Cooling air enters a cabinet upward through slots in its 3 mm steel floor, over a field 424 mm wide and 374 mm deep. A foam mat of 430 x 380 x 14 mm must lie on that field and slide out toward the front for washing, without tools. What is wanted is the holder that keeps the mat down and in place. Fans above can pull on a clogged mat with 400 Pa. A drawer passes above, the screw heads under it 50 mm from the floor, and upright ledges stand 255 mm to each side of the field's middle. Forty holders a year are needed, for dry indoor air.

Suction lifts the mat, so it needs a grid above it: 400 Pa on 0.43 x 0.38 m is 65 N. I fold a shallow hat from 2 mm DC01 sheet, laser cut, with 20 mm flanges for spot welding to the floor. It is powder coated after welding.

Inside it is 436 mm wide and 14 mm high. The mat has 6 mm of side play to slide, and its full thickness fills the height, so little air slips past. The rear end is folded down as a stop and the front stays open.

Three windows of 119 x 344 mm leave 18 mm ribs over the foam. They open 0.123 of 0.163 m², about 75% of the mat. The pocket is 16 mm high and 476 mm wide over its flanges, so it clears the drawer's screw heads by 34 mm and fits between the ledges.

CAD program (OpenSCAD, mm):

```openscad
// Floor filter pocket, drawn on end: y = 0 is the top of the cabinet's floor and +y is up;
// z = 0 is the inner face of the rear stop and +z runs to the open front.

$fn = 96;
eps = 0.01;

BEND_R = 3;  // inside; one thickness in thicker sheet
SKIN_T = 2;
FLOOR_FILTER = [430, 380];
FILTER_T = 14;
FILTER_FLANGE = 20;
FILTER_RIM = 18;

function way(path, k) = (path[k + 1] - path[k]) / norm(path[k + 1] - path[k]);
function left(v) = [-v.y, v.x];

// One face of the sheet at the square bend k: the right face, or the left one at thickness t.
function bend(path, k, t, r, on_left) =
    let (
        a = way(path, k - 1),
        b = way(path, k),
        turns_left = cross(a, b) > 0,
        right_r = turns_left ? r + t : r,
        left_r = turns_left ? r : r + t,
        centre = path[k] + right_r * (b - a),
        q = on_left ? left_r : right_r,
        steps = $fn / 4
    )
    [for (i = [0:steps]) let (u = 90 * i / steps) centre + q * (a * sin(u) - b * cos(u))];

// Profile of a sheet bent square along a path. The metal lies to the left of the path.
module folded(path, t) {
    r = max(t, BEND_R);
    n = len(path) - 1;
    right_face = [
        path[0],
        for (k = [1:n - 1]) each bend(path, k, t, r, false),
        path[n]
    ];
    left_face = [
        path[0] + t * left(way(path, 0)),
        for (k = [1:n - 1]) each bend(path, k, t, r, true),
        path[n] + t * left(way(path, n - 1))
    ];
    polygon([
        each right_face,
        for (i = [len(left_face) - 1:-1:0]) left_face[i]
    ]);
}

module rounded_rectangle(size, r) {
    offset(r = r)
        square([size.x - 2 * r, size.y - 2 * r], center = true);
}

// A hat section, shut at one end and spot welded over an air inlet; the mat slides in at the other.
module filter_pocket(w, h) {
    x = w / 2 + BEND_R;
    back = FILTER_T + SKIN_T;
    bay = (w - FILTER_RIM) / 3;

    difference() {
        union() {
            translate([0, 0, BEND_R])
                linear_extrude(height = h - BEND_R)
                    folded([
                        [-x - FILTER_FLANGE, 0], [-x, 0], [-x, FILTER_T],
                        [x, FILTER_T], [x, 0], [x + FILTER_FLANGE, 0]
                    ], SKIN_T);

            translate([-w / 2, 0, 0])
                rotate([90, 0, 90])
                    linear_extrude(height = w)
                        folded([[1, -SKIN_T], [back, -SKIN_T], [back, h]], SKIN_T);
        }

        for (i = [-1:1])
            translate([i * bay, back + eps, h / 2])
                rotate([90, 0, 0])
                    linear_extrude(height = SKIN_T + 2 * eps)
                        rounded_rectangle([bay - FILTER_RIM, h - 2 * FILTER_RIM], 5);
    }
}

filter_pocket(FLOOR_FILTER[0], FLOOR_FILTER[1]);
```
